Rain mustn't get past the edge of our robot's control panel. Design the seal behind it.

The panel, 137 x 82, lies in a cast pocket of 140 x 85 with corners of 5. Round the pocket's floor runs a ledge 5 wide. From the middle, it widens at the bottom up to v = −30 between u = ±34, and its two top corners are cut from (±65, 22) to (±50, 37.5). The ledge is left as cast, so it can lie up to 1 mm low between the screws.

Four M3 screws, at (±28, −34) and (±62, 35), pull the panel tight on round spacers, 6 across and 3.5 long, which set the gap. The fitter needs those spacers to stay put while he offers the panel up. 100 a year.

The gap is 3.5 at the spacers and up to 4.5 where the ledge lies low. Foam 5 thick is squeezed by 30% at the first and still by 10% at the second, so it touches all round.

It is laser-cut from self-adhesive sheet of closed-cell EPDM, since open cells would let the rain through, and sticks to the panel's back, so the two go in together. The outside is 139 x 84, half a millimetre inside the pocket's walls. The inside follows the ledge's edge, which leaves a band 4.5 wide along the plain sides. The panel ends 1 mm inside the foam's outer edge, so it squeezes 3.5 of that.

At each screw the foam has a hole of 5.5 for the 6 mm spacer, so it grips the spacer until the screw is in. A disc of foam, 11 across, surrounds each hole and keeps it closed where the ledge is narrow.

The model, in CadQuery:

```python
"""Panel gasket. Between the panel and the pocket's ledge."""

import cadquery as cq

POCKET_W = 140
POCKET_H = 85
POCKET_R = 5
POCKET_LEDGE = 5
PANEL_GASKET_T = 5
PANEL_SPACER_D = 6
PANEL_GASKET_WEB = 2.5
PANEL_SCREWS = [(-28, -34), (28, -34), (-62, 35), (62, 35)]


def rear_window(depth):
    """The opening behind the rear panel: a ledge all round, with a lug for each screw."""
    w, h = POCKET_W / 2 - POCKET_LEDGE, POCKET_H / 2 - POCKET_LEDGE
    (lug_u, lug_v), (corner_u, corner_v) = PANEL_SCREWS[1], PANEL_SCREWS[3]
    half = [(lug_u + 6, lug_v + 4), (lug_u + 6, -h), (w, -h), (w, corner_v - 13), (corner_u - 12, h)]
    return (
        cq.Workplane("XY")
        .polyline(half + [(-u, v) for u, v in reversed(half)])
        .close()
        .extrude(depth)
        .edges("|Z")
        .fillet(3.5)
    )


gasket = (
    cq.Workplane("XY")
    .rect(POCKET_W - 1, POCKET_H - 1)
    .extrude(PANEL_GASKET_T)
    .edges("|Z")
    .fillet(POCKET_R)
    .cut(rear_window(PANEL_GASKET_T))
)

pads = (
    cq.Workplane("XY")
    .pushPoints(PANEL_SCREWS)
    .circle(PANEL_SPACER_D / 2 + PANEL_GASKET_WEB)
    .extrude(PANEL_GASKET_T)
)
holes = (
    cq.Workplane("XY")
    .pushPoints(PANEL_SCREWS)
    .circle(PANEL_SPACER_D / 2 - 0.25)
    .extrude(PANEL_GASKET_T)
)

result = gasket.union(pads).cut(holes)
```
